Six beams a year tie together the welded frame of a crewed submersible, which dives to 900 m (9.1 MPa). Each fits between two parallel members whose facing walls are 100 mm across, flat but for corners rounded to 16 mm, and 1,090 mm apart. Four beams lie between the keels and may be no more than 100 mm high; two join upright masts and may be no more than 100 mm fore and aft. The worst loaded one carries two legs, 165 and 925 mm from one end, that each press down with 14 kN when the craft is lifted in a swell. The flat floor of a tray, 12 mm thick, rests on the two foremost beams. No air may stay trapped in a beam in either position.

Bending is mild, so the sea decides the form. A sealed box of 12 mm wall would see about 500 MPa across its 126 mm flat, so the beam has to flood. I saw it from 150 x 100 x 12 box section in 6061-T6, 1,090 mm long, with square ends for welding. Its wide walls end against the members' rounded corners, where the weld fills a groove that opens from 0.5 to 16 mm. Lying flat, it takes 14 kN x 165 mm = 2.3 kN m, or about 18 MPa at the hole in mid-length.

One 18 mm hole goes through both wide faces at mid-length. A second goes through both narrow faces, 75 mm further along. Whichever way the beam is turned, one pair of openings lies at its top and bottom, so water enters and air leaves. On the two foremost beams the tray's floor covers the upper hole. It is not welded to them, but water clings in a joint narrower than about 0.35 mm, and can hold back some 4 L of air in each beam, above the side holes. I therefore ask the floor's designer for an 18 mm hole over each of these two, cut before the floor is welded in. The aft one goes 10 mm further aft than the beam's own, which keeps it 3 mm clear of the tray's bin chain and still leaves an opening 8 mm wide. I ask for a third 18 mm hole midway between the two beams, 125 mm to one side of the craft's middle, as some 14 L of air can stay under the floor there, above the beams' side holes. One piece then serves all six places.

The model, in FreeCAD:

```python
"""Cross beam. It floods and vents whether it lies flat or stands on edge."""

import FreeCAD as App
import Part
from FreeCAD import Vector

FLOOD_D = 18
BOX_W, BOX_H, BOX_WALL, BOX_R = 150, 100, 12, 16
KEEL_X = 620
X, Y = Vector(1, 0, 0), Vector(0, 1, 0)


def rounded_bar(width, height, radius, length):
    """A bar along z, centred on the axis, with its long edges rounded."""
    bar = Part.makeBox(width, height, length, Vector(-width / 2, -height / 2, 0))
    return bar.makeFillet(radius, [e for e in bar.Edges if e.BoundBox.ZLength > length / 2])


def box_section(length, width=BOX_W, height=BOX_H, wall=BOX_WALL, radius=BOX_R):
    outside = rounded_bar(width, height, radius, length)
    inside = rounded_bar(width - 2 * wall, height - 2 * wall, radius - wall, length)
    return outside.cut(inside)


def flood(width, direction, z):
    """A hole through both walls of a box section."""
    start = Vector(0, 0, z) - direction * (width / 2 + 1)
    return Part.makeCylinder(FLOOD_D / 2, width + 2, start, direction)


length = 2 * KEEL_X - BOX_W
holes = [flood(BOX_H, Y, KEEL_X - BOX_W / 2), flood(BOX_W, X, KEEL_X)]

part = box_section(length)
for hole in holes:
    part = part.cut(hole)

result = part
Part.show(result)
```
